- Outer shell of a solenoid coil: leads the flux from one end washer to the other and protects the winding.
- Datum: the end face toward the valve. Steel washers, 57.56 mm across and 5 thick, sit flush in both ends, 73 mm apart outside; they must not loosen.
- Between them lies a wound bobbin, 56.8 mm over its centring ribs.
- The bobbin slides in from the datum end with terminals already on it. Their block is 9 mm wide and reaches 29 mm from the datum. Two ears on the bobbin, 5 to 7 mm from the datum, span 12 mm and key it in the shell.
- An earth blade must connect to the shell 17 mm from the datum, 9 mm to the side of the terminals' centre line. Its tang is 2.45 x 0.8 mm and 2.8 long.
- After assembly, plastic is moulded in. It fills the room round the winding, closes the shell's openings and forms a connector base on top, for a plug whose middle stands 17 mm from the datum.
- The armature's iron section is at most 446 mm².
- Neighbouring valves stand at 80 mm pitch.
- Damp, oily surroundings. 20,000 a year.

The shell should carry flux at least as easily as the armature. With 63 mm outside and 56.8 inside it has 583 mm², less 37 at the slot and about 10 at the earth hole: 536 against 446. Mild steel tube is close to this shape, so turning removes little.

Both ends are bored to 57.5 mm for 5 mm. The washers press in with 0.06 mm of interference and stop on a shoulder.

The ears and terminals decide the slot: 12 mm wide, 32 long and open at the valve end, so the finished bobbin slides straight in. At 29 mm from the datum the slot's round end is still 10.4 mm wide, which clears the 9 mm block. The earth hole is 2.5 mm. The tang measures 2.58 mm across its corners, so they bite and make contact. An 8 mm spot face gives drill and blade a flat seat on the curve.

The rear outer edge is rounded 2.5 mm. Zinc plating keeps off rust.

CAD program (CadQuery, mm):

```python
"""Coil can."""

import cadquery as cq

CAN_D, CAN_L, CAN_R = 63, 73, 2.5
CAN_BORE = 56.8
WASHER_SEAT = 57.5
WASHER_T = 5
SLOT_L, SLOT_W, EARTH_HOLE, SPOT_D, SPOT_DEEP = 32, 12, 2.5, 8, 1.6  # in the can, under the connector base
PLUG_AT = 17
BLADE_R = 9


def top_of_coil(height):
    """A plane under the middle of the plug, at this height over the coil's axis; its x runs along the axis."""
    return cq.Workplane(cq.Plane(origin=(0, height, PLUG_AT), xDir=(0, 0, 1), normal=(0, 1, 0)))


def can_openings():
    """The slot that the terminals slide along, and the spot-faced hole for the earth blade's tang."""
    slot_end = SLOT_L - PLUG_AT
    slot = (
        top_of_coil(0)
        .moveTo(-PLUG_AT, -SLOT_W / 2)
        .lineTo(slot_end - SLOT_W / 2, -SLOT_W / 2)
        .threePointArc((slot_end, 0), (slot_end - SLOT_W / 2, SLOT_W / 2))
        .lineTo(-PLUG_AT, SLOT_W / 2)
        .close()
        .extrude(CAN_D / 2)
    )
    earth_hole = top_of_coil(0).moveTo(*POLE_EARTH).circle(EARTH_HOLE / 2).extrude(CAN_D / 2)
    spot = top_of_coil(CAN_D / 2).moveTo(*POLE_EARTH).circle(SPOT_D / 2).extrude(-SPOT_DEEP)
    return slot.union(earth_hole).union(spot)


POLE_EARTH = (0, BLADE_R)

result = (
    cq.Workplane("XY")
    .circle(CAN_D / 2)
    .extrude(CAN_L)
    .faces(">Z")
    .edges()
    .fillet(CAN_R)
    .faces(">Z")
    .workplane(origin=(0, 0, CAN_L))
    .cboreHole(CAN_BORE, WASHER_SEAT, WASHER_T)
    .faces("<Z")
    .workplane(origin=(0, 0, 0))
    .hole(WASHER_SEAT, WASHER_T)
    .cut(can_openings())
)
```
